- Holds the controls on the back of a service robot, where a bystander must find the emergency stop.
- Datum: the rear face of an aluminium frame plate, 6 mm thick; x across from the middle, z up from the panel's middle.
- The frame has M3 threads at x ±58, z +11. Its cable opening lies below z −10.
- The robot's outer skin leans, and passes about 62 mm behind the frame at z −17 and 49 mm at z +17; its opening is 133 × 35 mm with 6.5 mm corners.
- Controls: emergency stop (16 mm thread, 30 mm head, 20 mm collar, 34 mm deep with its solder tags), power switch and Ethernet socket (16 mm, 22 mm deep), USB socket (12 mm, 18 mm deep). Nuts go on from inside.
- Load: a slap on the stop, about 150 N.
- 150 a year, indoors.

This is a box open toward the frame, 132 × 34 mm, which leaves a 0.5 mm seam in the skin's opening. It is 52 mm deep without its rim. Its upright face lies a little below the leaning skin at the sockets, and stands 3 to 4 mm proud at the upper edge. At the lower edge the face alone would fall short: the skin is 3 mm thick, so its inner side passes 59 mm behind the frame, and a gap about 7 mm deep would be left through which a coin could drop among the electronics. So the lower wall runs on past the face as a rim 2 mm thick and 8 mm high, which falls to nothing at z +5 up the side walls; its edge lies within the skin's thickness, so that only the seam is left, and it stays 5 mm below the stop's head. Behind the stop's solder tags 18 mm remain for wires.

The stop sits in the middle. The panel is painted grey, but a stop that a bystander must find needs a yellow ground: from x −18 to 18 the face is yellow over its full height, and so is the rim in front of it. That takes a mask and a second colour, before the controls go in. The stop's 20 mm collar ends 5 mm short of the long walls, so a slap bends the 3 mm face only across those 5 mm: 75 N a side × 5 mm, over 20 mm of width, gives about 13 MPa, and PA12 bears some 45. The walls are 2 mm. The other holes are at x −38, 28 and 49, and each is 0.3 mm over its thread.

The lower wall is cut away for 28 mm next to the frame, over 112 mm, and the cables drop through there. Two 9 mm bosses run the full depth; the screw heads sit deep inside them, 3 mm from the frame. Printing in PA12 gives deep walls and wells without a mould.

CAD program (build123d, mm):

```python
"""Switch panel, drawn where it stands in the robot: y runs to the rear, the frame's rear face is y = 52, and the panel's middle is z = 1408."""

import math
from build123d import *

def sin(a):
    return math.sin(math.radians(a))


def cos(a):
    return math.cos(math.radians(a))


def grid(us, vs):
    return [(u, v) for u in us for v in vs]


def pair(u):
    return u, -u


CLEAR = {2: 2.4, 2.5: 2.9, 3: 3.4, 4: 4.5, 5: 5.5, 6: 6.6, 8: 9, 10: 11}
SINK = {2: 4.3, 2.5: 5.1, 3: 6.1, 4: 7.6, 5: 9.2, 6: 10.8, 8: 14, 10: 17}
FRAME_Y = 46
FRAME_T = 6
PANEL, PANEL_Z, PANEL_Y = (132, 34), 1408, 104
PANEL_SCREWS, PANEL_PORTS = grid(pair(58), (PANEL_Z + 11,)), {"stop": (0, 16), "power": (-38, 16), "Ethernet": (28, 16), "USB": (49, 12)}  # x, hole
CUT = Mode.SUBTRACT


def outline(*corners):
    """A sketch through corners (u, v), or (u, v, radius) where they are rounded."""
    spots = [Vector(c[0], c[1]) for c in corners]
    turns = []
    for k, (p, corner) in enumerate(zip(spots, corners)):
        r = corner[2] if len(corner) > 2 else 0
        a, b = (spots[k - 1] - p).normalized(), (spots[(k + 1) % len(spots)] - p).normalized()
        half = a.get_angle(b) / 2
        turns.append([p + a * (r * cos(half) / sin(half)), p + (a + b).normalized() * (r / sin(half) - r), p + b * (r * cos(half) / sin(half))] if r else [p])
    return joined(turns)


def joined(turns):
    with BuildSketch(mode=Mode.PRIVATE) as sketch:
        with BuildLine():
            for turn, following in zip(turns, turns[1:] + turns[:1]):
                if len(turn) == 3:
                    ThreePointArc(*turn)
                if (turn[-1] - following[0]).length > 1e-4:
                    Line(turn[-1], following[0])
        make_face()
    return sketch.sketch


def oblong(u0, u1, v0, v1, r=0):
    return outline((u0, v0, r), (u1, v0, r), (u1, v1, r), (u0, v1, r))


def discs(d, *spots):
    with BuildSketch(mode=Mode.PRIVATE) as sketch:
        with Locations(*(spots or [(0, 0)])):
            Circle(d / 2)
    return sketch.sketch


def on(axis, at, sketch):
    """The sketch square to an axis: its u and v are y and z on x, x and z on y, x and y on z."""
    return {"x": Plane.YZ.offset(at), "y": Plane.XZ.offset(-at), "z": Plane.XY.offset(at)}[axis] * sketch


def prism(axis, start, end, sketch, mode=Mode.ADD):
    """Extrudes the sketch along an axis from one coordinate to another."""
    return extrude(on(axis, min(start, end), sketch), abs(end - start), dir=[float(axis == a) for a in "xyz"], mode=mode)


def holes(axis, start, end, d, *spots):
    prism(axis, start, end, discs(d, *spots), CUT)


def screw_wells(axis, seat, outside, *spots):
    """Deep counterbores for M3 screws, whose heads bear 3 from the seat."""
    holes(axis, seat, outside, CLEAR[3], *spots)
    holes(axis, seat + math.copysign(3, outside - seat), outside, SINK[3], *spots)


def panel_outline(grow=0.0):
    w, h = PANEL
    return oblong(-w / 2 - grow, w / 2 + grow, PANEL_Z - h / 2 - grow, PANEL_Z + h / 2 + grow, 6 + grow)


seat = FRAME_Y + FRAME_T
with BuildPart() as panel:
    prism("y", seat, PANEL_Y + 10, panel_outline())
    # The slope leaves a rim that is 8 high at the lower edge, and meets the face at z +5.
    prism("x", -70, 70, outline((PANEL_Y, PANEL_Z + 5), (PANEL_Y + 12, PANEL_Z - 28), (PANEL_Y + 12, PANEL_Z + 20), (PANEL_Y, PANEL_Z + 20)), CUT)
    prism("y", PANEL_Y, PANEL_Y + 10, panel_outline(-2), CUT)
    prism("y", seat, PANEL_Y - 3, panel_outline(-2), CUT)
    prism("y", seat, PANEL_Y, discs(9, *PANEL_SCREWS))
    screw_wells("y", seat, PANEL_Y, *PANEL_SCREWS)
    prism("y", seat, seat + 28, oblong(-56, 56, PANEL_Z - 20, PANEL_Z), CUT)  # way for the wires
    for x, d in PANEL_PORTS.values():
        holes("y", PANEL_Y - 3, PANEL_Y, d + 0.3, (x, PANEL_Z))

# Painted grey, with face and rim yellow from x -18 to 18 as the stop's ground.
result = panel.part
```
